Along each side of a robot's load deck stands a metal plate with a row of light-beam sensors on its inner face. The cover hides and protects them from passing totes.

Measured from the plate's inner face, the deck's top and the plate's middle:
- Plate: 490 mm long, 117 mm high, top corners rounded to 10 mm. Holes of 4.2 mm at x = ±218, heights 24 and 80 mm, for 3.5 mm tapping screws from behind.
- The plate's foot reaches 15.5 mm toward the load, from x = −241 to 241 mm.
- Sensor bar: 360 mm long, 13 mm high, 7 mm thick, centred at height 100 mm. Four 7 mm lenses stand 11 mm out at x = ±56 and ±168 and need a clear view.
- Loads come no closer than 40 mm in normal use, but may knock the cover with 50 N.
- The deck is painted and must not be rubbed.
- 800 a year.

The foot decides the depth: 15.5 mm, 1 mm of air and a 2.5 mm wall make 19 mm. A shell this long with bosses, ribs and windows comes out of a simple two-part mould in one shot, and 800 a year can carry that tool. ABS takes knocks.

The back is open, so everything draws one way. The sides have 2° of draft and the windows 3°. Above 92 mm the face slopes back to 8 mm deep at the top, so a tote coming down is led inward and doesn't catch on an edge.

Four hollow bosses meet the plate's holes. Four ribs, 1.5 mm thick, stiffen the long face; at 0.6 of the wall they should leave little sink. The windows open about 10 mm square in the face, clear of the 7 mm lenses. The lower edge stops at least 0.8 mm above the deck, which spares the paint.

CAD program (FreeCAD, mm):

```python
"""Side cover."""

import math
import FreeCAD as App
import Part
from FreeCAD import Vector


def sin(angle):
    return math.sin(math.radians(angle))


def cos(angle):
    return math.cos(math.radians(angle))


def corners(x, y, about=(0, 0)):
    return [(about[0] + sx * x, about[1] + sy * y) for sx, sy in ((1, 1), (-1, 1), (-1, -1), (1, -1))]


SHEET = 3.04
SIDE_L = 490
SIDE_H = 117
SIDE_T = 22
SIDE_CORNER = 10
SIDE_WALL, SIDE_BEVEL, SIDE_GAP = 2.5, (92, 8), 0.8
SIDE_BOSSES, SIDE_RIBS = corners(218, 28, (0, 52)), (-135, -45, 45, 135)  # inside the side cover
BEAMS = (-168, -56, 56, 168)
BEAM_Z = 100
BEAM_WINDOW = 10


def rectangle(length, width, corner, about, z):
    """A wire round a rectangle, its corners rounded unless corner is 0."""
    centres = [Vector(x, y, z) for x, y in corners(length / 2 - corner, width / 2 - corner, about)]
    if corner == 0:
        return Part.makePolygon(centres + centres[:1])
    arcs = [Part.makeCircle(corner, c, Vector(0, 0, 1), 90 * i, 90 * i + 90) for i, c in enumerate(centres)]
    edges = []
    for arc, following in zip(arcs, arcs[1:] + arcs[:1]):
        edges += [arc, Part.makeLine(arc.Vertexes[-1].Point, following.Vertexes[0].Point)]
    return Part.Wire(edges)


def tapered(length, width, corner, about, z, height, taper):
    """A rectangular block that narrows from z to z + height."""
    draft = abs(height) * math.tan(math.radians(taper))
    start = rectangle(length, width, corner, about, z)
    end = rectangle(length - 2 * draft, width - 2 * draft, corner - draft if corner else 0, about, z + height)
    return Part.makeLoft([start, end], True, True)


def trim(shape, point, normal):
    """Remove what lies beyond a plane, on the side of its normal."""
    beyond = Part.makeBox(1000, 1000, 1000, Vector(-500, -500, 0))
    beyond.Placement = App.Placement(point, App.Rotation(Vector(0, 0, 1), normal))
    return shape.cut(beyond).Solids[0]


def side_body(inset):
    """The side cover's outside, or less a wall its inside: y is up and z toward the load."""
    depth, (knee, land) = SIDE_T - SHEET, SIDE_BEVEL
    slope = math.degrees(math.atan2(depth - land, SIDE_H - knee))
    body = tapered(SIDE_L - 2 * inset, 200 - 2 * inset, SIDE_CORNER - inset, (0, SIDE_H - 100), 0, depth - inset, 2)
    normal = Vector(0, sin(slope), cos(slope))
    body = trim(body, Vector(0, knee, depth) - normal * inset, normal)
    body = body.makeFillet(4 - inset, [e for e in body.Edges if min(v.Z for v in e.Vertexes) > 1])
    return trim(body, Vector(0, SIDE_GAP, 0), Vector(0, -cos(3), sin(3)))


inside = SIDE_T - SHEET - SIDE_WALL
cover = side_body(0).cut(side_body(SIDE_WALL))
bosses = [Part.makeCone(3.4, 3.7, inside, Vector(x, y, 0)) for x, y in SIDE_BOSSES]
holes = [Part.makeCone(1.45, 1.3, inside + 0.4, Vector(x, y, 0)) for x, y in SIDE_BOSSES]
ribs = [tapered(1.5, 76, 0, (x, 48), inside, -6, 1) for x in SIDE_RIBS]
cover = cover.multiFuse(bosses + ribs).removeSplitter().cut(Part.makeCompound(holes))

wall = max(
    (f for f in cover.Faces if f.BoundBox.ZLength < 0.01 and abs(f.CenterOfMass.z - inside) < 0.1),
    key=lambda f: f.Area,
)
roots = [w for w in wall.Wires if not w.isSame(wall.OuterWire)]
cover = cover.makeFillet(0.7, [edge for root in roots for edge in root.Edges])

windows = [tapered(BEAM_WINDOW + 1.6, BEAM_WINDOW + 1.6, 2.5, (x, BEAM_Z), 0, SIDE_T, 3) for x in BEAMS]
cover = cover.cut(Part.makeCompound(windows))

result = cover
Part.show(result)
```
